Six signal cables, one of 6 mm diameter and five of 4, run along the flat top of a router's steel bridge and need cover there. They leave a junction box and turn off toward the bridge's edge 495 to 545 mm further on. The machine's head travels above, its underside 88 mm over the bridge, and fitters reach in and lay tools there. The bridge is 160 mm wide, and its corners are rounded to 15, which leaves 130 flat. Cables are pulled through after painting and must be replaceable. We build 30 machines a year.

What the cables need is a hard cover that stays open at both ends. A steel hollow section welded to the bridge gives that with two saw cuts, and it needs no lid that could work loose under the moving head. Left as sawn, the ends would be sharp and could cut the cables' sheaths as these are pulled through. The inner edges at both ends are therefore rounded by 1 mm before the tube is welded on.

I use 50 x 25 with a 4 mm wall, laid flat. Inside it is 42 x 17. Side by side the six cables take 26 mm, so a plug-free cable can be drawn out and another pulled in. As drawn, though, the 4 mm cable that turns off last, at 545 mm, runs beside the tube and has no cover. It must be led through the tube with the other five. The top stands 25 above the bridge, which leaves 63 under the head.

At 420 long it is at least 75 shorter than the run. The cables therefore have free length at both ends, to enter the junction box and to bend over the edge.

The part in CadQuery (millimetres):

```python
"""Beam conduit, drawn where it stands in the machine.

y runs along the bridge and z up from the floor. The bridge's top lies at z = 1402 with its middle at x = 2540, and the cables leave the junction box at y = -145, toward -y.
"""

import cadquery as cq

BEAM_Z = (1082, 1402)
CONDUIT_X, CONDUIT_Y, TUBE_WALL, TUBE_CORNER = 2560, (-620, -200), 4, 6
WIDTH, HEIGHT = 50, 25


def bar(width, height, radius):
    """A bar with rounded long edges, over the full length of the conduit."""
    return (
        cq.Workplane("XZ", origin=(CONDUIT_X, CONDUIT_Y[1], BEAM_Z[1] + HEIGHT / 2))
        .rect(width, height)
        .extrude(CONDUIT_Y[1] - CONDUIT_Y[0])
        .edges("|Y")
        .fillet(radius)
    )


tube = bar(WIDTH, HEIGHT, TUBE_CORNER).cut(
    bar(WIDTH - 2 * TUBE_WALL, HEIGHT - 2 * TUBE_WALL, TUBE_CORNER - TUBE_WALL)
)
mouths = [edge for end in tube.faces("|Y").vals() for edge in end.innerWires()[0].Edges()]
tube = tube.newObject(mouths).fillet(1)  # the cables are pulled over these edges

result = tube
```
